- Middle section of an underwater thruster pod. It holds the motor, locates the front shaft bearing and sheds the motor's heat to the sea.
- Datum: front face, z aft along the shaft.
- Stator: 85 mm across, z = 54 to 100, bonded in; 12 N m peak. End windings, 80.6 mm across, stand 5.5 mm out at each end; terminals reach forward to z = 44.
- Front bearing: 32 × 9 mm, z = 25 to 34, must float lengthwise. The shaft ends at z = 24.
- Motor leads go forward past the bearing in one 14 mm cable, from terminals centred 30 mm off the axis toward -y. From z = 44 it slants toward the axis, 1 mm for every 5 mm forward.
- Nose and tail caps, both 98 mm outside, seat on faces 130 mm apart. Each spigot is 87.95 mm for 10.3 mm, then 85.95 mm to 20 mm, with an O-ring 15.5 mm in and four M4 threads 7 mm in, at 45 degrees.
- About 1 kW motor; sea water, under 0.5 m deep.
- 40 a year.

Nearly everything here is round and on one axis, so it is turned from 6061-T6 bar and anodised. Aluminium suits the cooling. If 150 W leaves through the 6.5 mm wall over the stator, the wall drops only about 0.4 K.

The outside is 98 mm, flush with both caps. The stator's seat is 85.05 mm, a thin glue line; at 12 N m the glue sees about 0.02 MPa.

Each mouth is stepped: 88 mm where the screw holes break through, then 86 mm where the O-ring seals. The ring slides in past the holes without touching their edges. The eight screw holes are countersunk, so the pod stays smooth.

A web from z = 20.5 to 34 carries the bearing. Its seat is 10 mm deep for a 9 mm bearing, and that spare millimetre lets the shaft grow. An 18 mm hole through the web, 27 mm off the axis, passes the motor leads. Their cable slants, so its centre is 28 mm off the axis at the web's aft face and 25.3 mm at the front one.

CAD program (OpenSCAD, mm):

```openscad
// Motor housing.

$fn = 96;

POD_D = 98;
POD_BORE = 86;
PILOT_BORE = 88;
PILOT_L = 10.3;
POD_SCREW_Z = 7;
HOUSING_L = 130;
WEB_Z = [20.5, 34];
WIRE_HOLE = [27, 18];
STATOR_L = 46;
STATOR_Z = 54;
STATOR_SEAT = 85.05;
WINDING_ROOM = 83;
FRONT_BEARING = [15, 20.4, 32, 9];  // 6002: bore, inner ring, outside, width
FRONT_BEARING_Z = 25;
eps = 0.01;

// Four places round a pod, each with z pointing outward.
module radial(diameter, z, start = 45) {
    for (k = [0:3])
        rotate([0, 0, start + 90 * k])
            translate([diameter / 2, 0, z])
                rotate([0, 90, 0])
                    children();
}

module pod_screws(diameter) {
    radial(diameter, POD_SCREW_Z) children();
    radial(diameter, HOUSING_L - POD_SCREW_Z) children();
}

// A solid of revolution about z, from points (diameter, z).
module turned(profile) {
    rotate_extrude()
        polygon([for (p = profile) [p[0] / 2, p[1]]]);
}

// A hole of 4.5 with a countersink of 90 degrees.
module countersunk(sink) {
    turned([[0, -8], [4.5, -8], [4.5, (4.5 - sink) / 2], [sink + 1, 0.5], [0, 0.5]]);
}

POD_COUNTERSINK = 9.4;
WEB_BORE = 26;
HOUSING_MOUTH = [
    [PILOT_BORE + 1, 0],
    [PILOT_BORE, 0.5],
    [PILOT_BORE, PILOT_L + 0.5],
    [POD_BORE, PILOT_L + 2.5]
];
HOUSING_FRONT = concat(HOUSING_MOUTH, [[POD_BORE, WEB_Z[0]]]);
HOUSING_AFT = concat(
    [for (p = HOUSING_MOUTH) [p[0], HOUSING_L - p[1]]],
    [
        [POD_BORE, STATOR_Z + STATOR_L + 2],
        [STATOR_SEAT, STATOR_Z + STATOR_L],
        [STATOR_SEAT, STATOR_Z],
        [WINDING_ROOM, STATOR_Z],
        [WINDING_ROOM, WEB_Z[1]],
        [FRONT_BEARING[2] + 1, WEB_Z[1]],
        [FRONT_BEARING[2], WEB_Z[1] - 0.5],
        [FRONT_BEARING[2], FRONT_BEARING_Z - 1],
        [WEB_BORE, FRONT_BEARING_Z - 1],
        [WEB_BORE, WEB_Z[0]]
    ]
);

module housing() {
    difference() {
        turned(concat(
            [[POD_D, 0], [POD_D, HOUSING_L]],
            HOUSING_AFT,
            [for (i = [len(HOUSING_FRONT) - 1:-1:0]) HOUSING_FRONT[i]]
        ), $fn = 288);
        translate([0, -WIRE_HOLE[0], WEB_Z[0] - eps])
            cylinder(d = WIRE_HOLE[1], h = WEB_Z[1] - WEB_Z[0] + 2 * eps);
        pod_screws(POD_D) countersunk(POD_COUNTERSINK);
    }
}

housing();
```
